Ten small rollers form the rim of each drive wheel on an indoor robot, and each needs a tread.

- Wheel radius 30 mm; roller axes lie 23.5 mm from the wheel's axis, square to the radius
- Two rows of five, the rows 36° apart; together they should touch the floor all the way round
- The tread sits on an aluminium core, 6 mm across and 20 mm long, with a collar 8 mm across and 6 mm long at its middle
- Bush flanges on the core's ends run against pocket walls 21.6 mm apart; the pocket's bottom is 16.3 mm from the wheel's axis
- Carries 27 N; drive force up to 20 N runs along the roller's own axis
- Hard, dry floors, which it should grip and not mark with metal
- Quantity: 300 a year

Grip on a hard floor asks for rubber, and a push along the axis could strip off a sleeve that was only slipped on. I mould natural rubber of 80 Shore A straight onto the primed core. It closes round the collar, whose shoulders take the 20 N as well as the bond does. Three hundred a year keep one simple mould busy, parted at the crown.

The profile is an arc of the wheel's own 30 mm circle, 13 mm across at the crown, so the rim rolls round. Ten rollers must each cover 18° either side of their middle. A length of 19.5 mm covers about 18.3° after the 0.5 mm rounding of the ends.

That length also leaves the core 0.25 mm proud at each end, so the bushes run on the walls and the rubber does not. Rubber thickness is 2.5 mm at the crown, over the collar, and just under 2 mm at the ends.

The model, in CadQuery:

```python
"""Omni wheel roller. A barrel whose crown is the wheel's circle."""

import math
import cadquery as cq

WHEEL_R = 30
ROLLER_D = 13
TYRE_L = 19.5
ROLLER_AT = WHEEL_R - ROLLER_D / 2
CORE_D = 6
COLLAR_D = 8
COLLAR_L = 6


def tyre_end_radius():
    return math.sqrt(WHEEL_R**2 - (TYRE_L / 2) ** 2) - ROLLER_AT


end = tyre_end_radius()
section = (
    cq.Sketch()
    .segment((end, -TYRE_L / 2), (CORE_D / 2, -TYRE_L / 2))
    .segment((CORE_D / 2, TYRE_L / 2))
    .segment((end, TYRE_L / 2))
    .arc((end, TYRE_L / 2), (ROLLER_D / 2, 0), (end, -TYRE_L / 2))
    .assemble()
    .vertices(">X")
    .fillet(0.5)
    .reset()
)
tyre = (
    cq.Workplane("XZ")
    .placeSketch(section)
    .revolve(360, (0, 0, 0), (0, 1, 0))
    .cut(cq.Workplane("XY").cylinder(COLLAR_L, COLLAR_D / 2))
)

result = tyre
```
